Underside for the right rear arm of a folding drone. Datum: the motor's upright axis; s runs inboard along the arm, z up from the ground.

The arm is a channel 9.2 mm wide with 1.2 walls. Its lower edge is at z 30.2, but outboard of s 16 it climbs at 16° under a round motor pod, 16.7 across. At s 57 the arm bends 26.5° forward and meets its hinge 16.3 mm on, at z 35.35; keep 5.6 mm from that axis, which leans 24° forward.

One 1.4 mm screw comes from above at s 50, 0.8 forward of the middle, its seat's underside at z 39.6. Two more come through the front wall at s 12, z 33.6 and s 12.6, z 39. Motor wires, 1.8 thick, run 2.1 aft of the middle.

A lamp with a 1.6 mm lens shines down 4.6 aft of the motor's axis. The pod needs air. Folded, this part rests on the body under an 80 N mm detent. 30,000 a year.

The cover is a moulded PA6-GF30 plate that follows the arm's lower edge: level along the arm, then up at 16° under the pod. It is 1.7 mm thick measured upright, since it also takes the folded arm's contact with the body.

Near the pod the screws come from the front, so a block rises inside the channel behind the front wall. It stops 0.6 mm aft of the middle, short of the motor wires. The third screw gets a 3.2 mm post at s 50. All three holes are 1.1 mm pilots. A low lip along the level part locates the plate inside the walls.

Under the motor I cut a ring of four curved slots, 7.4 mm inside and 11 outside. They let air through, and the rearmost is 1.8 mm wide, just enough for the lamp's lens. At the hinge end the plate stops 5.6 mm from the axis.

The part in FreeCAD (millimetres):

```python
"""Right rear cover. x = 0 is the drone's middle plane, with its left at +x; the nose points to -y, and z = 0 is the ground.
The left cover is drawn first and then mirrored, so this part's motor axis stands at x -90.5, y 85."""

import math
import FreeCAD as App
import Part
from FreeCAD import Vector

WALL, DRAFT, SEAM = 1.2, 0.7, 0.1
SMALL_BOSS = 3.2
SMALL_PILOT = 1.1
REAR_HINGE = (22, 63)
REAR_MOTOR = (90.5, 85)
REAR_LEAN = 24  # the rear hinges lean forward, so that those arms fold in under the front ones
POD_D, POD_TOP = (17, 16), 47.7
REAR_ARM_Z, REAR_ARM_W, REAR_TIP_ANGLE = (28.5, 30.2, 35.4, 42.2), 9.2, 12
REAR_STRAIGHT, REAR_KINK, REAR_SLANT = 57, 16, 16  # lengths back from the motor, and the slant of the pod's floor
REAR_SIDE_SCREWS = [(-12, 33.6), (-12.6, 39)]  # along the arm, and height
REAR_ARM_SCREW = -50
POD_VENT_D = (7.4, 11)
BRACKET_Z = (26.4, 29)
KNUCKLE_D = 10.6
KNUCKLE_H = 13.5

X, Y, Z = Vector(1, 0, 0), Vector(0, 1, 0), Vector(0, 0, 1)


def outline(points, z=0, at=App.Placement()):
    """A closed wire through corners (x, y) or (x, y, radius)."""
    spots, corners, edges = [at.multVec(Vector(p[0], p[1], z)) for p in points], [], []
    for k, (spot, point) in enumerate(zip(spots, points)):
        back, on = spots[k - 1] - spot, spots[(k + 1) % len(spots)] - spot
        if len(point) == 2 or not point[2]:
            corners.append([spot])
            continue
        half = back.getAngle(on) / 2
        reach = min(point[2] / math.tan(half), 0.49 * back.Length, 0.49 * on.Length)
        back.normalize()
        on.normalize()
        middle = (back + on).normalize()
        corners.append([spot + back * reach, spot + middle * (reach * (1 - math.sin(half)) / math.cos(half)), spot + on * reach])
    for corner, following in zip(corners, corners[1:] + corners[:1]):
        if len(corner) == 3:
            edges.append(Part.Arc(*corner).toShape())
        edges.append(Part.makeLine(corner[-1], following[0]))
    return Part.Wire(edges)


def inset(points, by):
    """The corners of an outline that lies so far inside the given one."""
    spots, moved = [Vector(p[0], p[1], 0) for p in points], []
    sense = math.copysign(1, sum(a.cross(b).z for a, b in zip(spots, spots[1:] + spots[:1])))
    for k, (spot, point) in enumerate(zip(spots, points)):
        a, b = (spot - spots[k - 1]).normalize(), (spots[(k + 1) % len(spots)] - spot).normalize()
        to = spot + Vector(-a.y - b.y, a.x + b.x, 0) * (sense * by / (1 + a.dot(b)))
        radius = max(point[2] - by * sense * math.copysign(1, a.cross(b).z), 0.3) if len(point) > 2 and point[2] else 0
        moved.append((to.x, to.y, radius))
    return moved


def rect(x0, x1, y0, y1):
    return [(x0, y0), (x1, y0), (x1, y1), (x0, y1)]


def stack(*levels, at=App.Placement()):
    """A loft through levels (height, corners)."""
    return Part.makeLoft([outline(points, z, at) for z, points in levels], True, True)


def rise(length, angle=DRAFT):
    return abs(length) * math.tan(math.radians(angle))


def prism(points, root, tip, draft=0, at=App.Placement()):
    """An outline drawn from root to tip, narrowing by its draft."""
    if draft:
        return stack((root, points), (tip, inset(points, rise(tip - root, draft))), at=at)
    return Part.Face(outline(points, root, at)).extrude(at.Rotation.multVec(Z) * (tip - root))


def post(x, y, root, tip, d, at):
    """A round boss, d across at its tip."""
    return Part.makeCone(d / 2 + rise(tip - root), d / 2, tip - root, Vector(x, y, root)).transformed(at.toMatrix())


def pin(x, y, z0, z1, d, at):
    return Part.makeCylinder(d / 2, z1 - z0, Vector(x, y, z0)).transformed(at.toMatrix())


def arc_slots(bore, outside, z0, z1, at, web=1.4):
    """A ring of four curved slots."""
    ring = Part.makeCylinder(outside / 2, z1 - z0, Vector(0, 0, z0)).cut(Part.makeCylinder(bore / 2, z1 - z0, Vector(0, 0, z0)))
    bars = [prism(rect(-outside, outside, -web / 2, web / 2), z0 - 1, z1 + 1).rotated(Vector(), Z, a) for a in (0, 90)]
    # Turned as a whole, so that the ring's seam lies in a web
    return ring.cut(bars).rotated(Vector(), Z, 45).transformed(at.toMatrix())


def heading(origin, angle, z=0):
    """A level frame whose x points along that angle."""
    return App.Placement(Vector(origin[0], origin[1], z), App.Rotation(Z, angle))


REAR_TIP = heading(REAR_MOTOR, REAR_TIP_ANGLE)
REAR_BEND = REAR_TIP.multVec(Vector(-REAR_STRAIGHT, 0, 0))
REAR_ROOT = heading(REAR_HINGE, math.degrees(math.atan2(REAR_BEND.y - REAR_HINGE[1], REAR_BEND.x - REAR_HINGE[0])))
REAR_MIDDLE = App.Placement(Vector(*REAR_HINGE, (REAR_ARM_Z[0] + REAR_ARM_Z[3]) / 2), App.Rotation(X, REAR_LEAN))
REAR_SEAT = REAR_MIDDLE.multVec(Vector(0, 0, -KNUCKLE_H / 2))
REAR_AXIS = REAR_MIDDLE.Rotation.multVec(Z)
ROOT_X = REAR_ROOT.Rotation.multVec(X)
KNUCKLE_X = (ROOT_X - REAR_AXIS * ROOT_X.dot(REAR_AXIS)).normalize()
REAR_KNUCKLE = App.Placement(REAR_SEAT, App.Rotation(KNUCKLE_X, REAR_AXIS.cross(KNUCKLE_X), REAR_AXIS, "ZXY"))


def arm_channel(plan, heights, wall):
    """The channel in an arm with creased flanks."""
    _, seam, crease, top = heights
    return stack((seam - 3, inset(plan, wall - 0.04)), (crease, inset(plan, wall + 0.07)), (top - wall, inset(plan, wall + 1)))


def pod_solid(tip):
    """A motor pod."""
    low, high = POD_D
    pod = Part.makeCone(low / 2, high / 2, POD_TOP - BRACKET_Z[0], Vector(0, 0, BRACKET_Z[0]))
    # The cone's seam is turned into the arm
    return pod.rotated(Vector(), Z, 180).transformed(tip.toMatrix())


def cover_lip(plan, seam):
    """The low wall by which a cover locates in its arm."""
    return prism(inset(plan, WALL + SEAM), seam - 0.1, seam + 1, 1).cut(prism(inset(plan, WALL + SEAM + 0.85), seam - 1, seam + 2))


def rear_plan():
    """The rear arm's outline, from inside its knuckle to inside its pod."""
    half, turn = REAR_ARM_W / 2, ROOT_X.getAngle(REAR_TIP.Rotation.multVec(X))

    def side(v, radius):
        root = REAR_ROOT.multVec(Vector(1, v, 0))
        bend = REAR_TIP.multVec(Vector(-REAR_STRAIGHT - v * math.tan(turn / 2), v, 0))
        tip = REAR_TIP.multVec(Vector(-2, v, 0))
        return [(root.x, root.y), (bend.x, bend.y, radius), (tip.x, tip.y)]

    return [*side(-half, 6), *side(half, 6 + REAR_ARM_W)[::-1]]


def under_rear_arm(z):
    """All below a height, which rises under the rear pod."""
    upright = REAR_TIP * App.Placement(Vector(), App.Rotation(X, 90))
    return prism([(-90, 0), (20, 0), (20, z + rise(20 + REAR_KINK, REAR_SLANT)), (-REAR_KINK, z), (-90, z)], -30, 30, at=upright)


def inside_knuckle():
    """All on the knuckle's side of the rear arm's end."""
    return prism(rect(-20, KNUCKLE_D / 2 + 0.3, -15, 15), -12, 22, at=REAR_KNUCKLE)


def side_screws():
    """The pilot hole of each screw in the front wall at the rear arm's tip."""
    crease = REAR_ARM_Z[2]
    heads = [Vector(u, -REAR_ARM_W / 2 + 0.2 + max(z - crease, 0) * 0.2, z) for u, z in REAR_SIDE_SCREWS]
    return [Part.makeCylinder(SMALL_PILOT / 2, 6, REAR_TIP.multVec(head), REAR_TIP.Rotation.multVec(Y)) for head in heads]


def make_left_rear_cover():
    under, seam, _, top = REAR_ARM_Z
    plan = rear_plan()
    cover = stack((under, inset(plan, 1.2)), (seam - 0.3, inset(plan, 0.05)), (seam, plan), (seam + 6, inset(plan, -0.02)))
    cover = cover.fuse(pod_solid(REAR_TIP)).removeSplitter()
    cover = cover.common(under_rear_arm(seam))
    cover = cover.cut(under_rear_arm(under)).removeSplitter()
    # Lip and screw posts
    lip = cover_lip(plan, seam).common(prism(rect(-REAR_STRAIGHT + 1, -REAR_KINK - 1, -9, 9), 20, 40, at=REAR_TIP))
    boss = post(REAR_ARM_SCREW, -0.8, seam, top - 2.6, SMALL_BOSS, REAR_TIP)
    cover = cover.fuse([lip, boss]).removeSplitter()
    block = prism(rect(-14.6, -10, -5, 0.6), seam, top - WALL - 0.2, DRAFT, REAR_TIP).common(arm_channel(plan, REAR_ARM_Z, WALL + 0.05))
    cover = cover.fuse(block.cut(under_rear_arm(seam - 0.5))).removeSplitter()
    cover = cover.cut(inside_knuckle())
    cover = cover.cut(arc_slots(*POD_VENT_D, 28, 40, REAR_TIP))
    cover = cover.cut([pin(REAR_ARM_SCREW, -0.8, top - 7, top, SMALL_PILOT, REAR_TIP), *side_screws()])
    return cover.removeSplitter()


piece = make_left_rear_cover()

result = piece.mirror(Vector(0, 0, 0), X)
Part.show(result)
```
